Design the sheet for the stator stack of an eight-pole, three-phase servo motor that runs up to 3000 rpm (200 Hz).

- The stack is 105 long and is gripped on its outside by a frame seat for 155 diameter.
- The rotor is 95 in diameter and needs a 1 mm gap. Flux density in the gap is about 0.85 T.
- 36 equal coils lie two sides to a slot, each spanning four slots. They are drawn in through the slot mouths, a few 0.75 mm wires at a time. A slot holds 96 such wires, plus its insulation.
- The sheets are joined into a stack by six welds along the outside, which must not stand proud of it.
- 4,000 stacks a year.

At 200 Hz, eddy currents call for thin sheet, so this is 0.5 mm M400-50A. That makes 210 sheets a stack, and 840,000 a year pay for a progressive die.

Two coil sides to a slot and 36 coils make 36 slots. The teeth are parallel and 4.6 wide. The tooth pitch at the 97 bore is 8.46, so a tooth carries 8.46 / 4.6 x 0.85 = 1.56 T, short of hard saturation. The slots widen outward from 4.1 to about 6.8 and end in a round bottom at radius 69. Behind them 8.5 of steel carries the flux round.

The mouths are 2.4 wide: wires of 0.75 pass, while the tooth tips cover most of the bore.

Six half-round notches, 3 deep, take the welds below the 155 outside. They lie behind teeth, where the back iron has most to spare.

The model, in CadQuery:

```python
"""Stator lamination."""

import math
import cadquery as cq

SHEET_T = 0.5
STATOR_OD, STATOR_BORE = 155, 97
SLOTS, TOOTH_W, SLOT_MOUTH, SLOT_IN, SLOT_OUT = 36, 4.6, 2.4, 49.8, 69
WELDS, WELD_NOTCH, WELD_ANGLE = 6, 6, 35


def polar(r, angle):
    return r * math.cos(math.radians(angle)), r * math.sin(math.radians(angle))


def circle_of(pcd, count, start=0):
    return [polar(pcd / 2, start + 360 * k / count) for k in range(count)]


WELD_SPOTS = circle_of(STATOR_OD, WELDS, WELD_ANGLE)
SLOT_HALF_ANGLE = math.radians(180 / SLOTS)


def slot_half(x):
    """Half the width of a slot at radius x; the teeth are parallel."""
    return x * math.tan(SLOT_HALF_ANGLE) - TOOTH_W / 2 / math.cos(SLOT_HALF_ANGLE)


SLOT_CENTRE = (SLOT_OUT + TOOTH_W / 2) / (1 + math.sin(SLOT_HALF_ANGLE))
SLOT_R = SLOT_OUT - SLOT_CENTRE


def slot_with_mouth():
    """The round-bottomed slot on +x, with its mouth running out into the bore."""
    mouth_start = STATOR_BORE / 2 - 1
    foot_y = slot_half(SLOT_IN)
    dx, side_y = polar(SLOT_R, 90 + 180 / SLOTS)
    side_x = SLOT_CENTRE + dx
    return (
        cq.Workplane("XY")
        .moveTo(mouth_start, -SLOT_MOUTH / 2)
        .lineTo(SLOT_IN, -SLOT_MOUTH / 2)
        .lineTo(SLOT_IN, -foot_y)
        .lineTo(side_x, -side_y)
        .threePointArc((SLOT_OUT, 0), (side_x, side_y))
        .lineTo(SLOT_IN, foot_y)
        .lineTo(SLOT_IN, SLOT_MOUTH / 2)
        .lineTo(mouth_start, SLOT_MOUTH / 2)
        .close()
        .extrude(SHEET_T)
    )


slot = slot_with_mouth().val()
slots = (
    cq.Workplane("XY")
    .polarArray(0, 0, 360, SLOTS)
    .eachpoint(lambda loc: slot.moved(loc))
)

sheet = (
    cq.Workplane("XY")
    .circle(STATOR_OD / 2)
    .circle(STATOR_BORE / 2)
    .extrude(SHEET_T)
    .cut(slots)
)

# the seams that hold the stack lie in these notches
notches = (
    cq.Workplane("XY")
    .pushPoints(WELD_SPOTS)
    .circle(WELD_NOTCH / 2)
    .extrude(SHEET_T)
)

result = sheet.cut(notches)
```
